A mower's radio receiver has to stand clear of the steel hood. Two of these brackets, one near each end of the receiver, hold it behind the hood's rear corner. y runs rearward; z is from the bracket's middle.

- Hood side: flat, with one M6 thread for each bracket at y 797. The hood ends at y 816.
- Receiver: 54 mm wide, 520 g, its flat side in line with the hood's. It has two M6 inserts for each bracket, at y 834 and 858.
- Allow shocks of 10 g in any direction.
- Branches brush past on the outside.
- Rain. 400 a year.

Hood and receiver lie in one plane, so a flat strip across both is enough, with no bend to set. It is laser-cut from 3 mm S235, tumbled so that its edges don't catch, and zinc plated.

The strip is 89 × 36 mm with three 6.6 mm holes. It covers the receiver almost to its rear edge and overlaps the hood by 33 mm. One bolt on the hood would let a single bracket turn; two brackets, far apart on the same receiver, hold each other square.

Sideways shock is the worst load, because it bends the strip the thin way. Half of 0.52 kg at 10 g is 26 N, on a lever of 49 mm from the hood's bolt. Across that hole 29.4 mm of width is left, a section modulus of 44 mm³, so the stress is 28 MPa. Corners are rounded by 6 mm.

The part in CadQuery (millimetres):

```python
"""Receiver bracket."""

import cadquery as cq

CLEAR = {3: 3.4, 4: 4.5, 5: 5.5, 6: 6.6, 8: 9, 10: 11, 12: 13.5, 16: 17.5}  # ISO 273 clearance holes
RECEIVER_Y = 846
RECEIVER_BOLT_Y = 797

y0, y1 = RECEIVER_BOLT_Y - 14, RECEIVER_Y + 26

result = (
    cq.Workplane("YZ")
    .center((y0 + y1) / 2, 0)
    .rect(y1 - y0, 36)
    .extrude(3)
    .edges("|X")
    .fillet(6)
    .cut(
        cq.Workplane("YZ")
        .pushPoints([(y, 0) for y in (RECEIVER_BOLT_Y, RECEIVER_Y - 12, RECEIVER_Y + 12)])
        .circle(CLEAR[6] / 2)
        .extrude(3)
    )
)
```
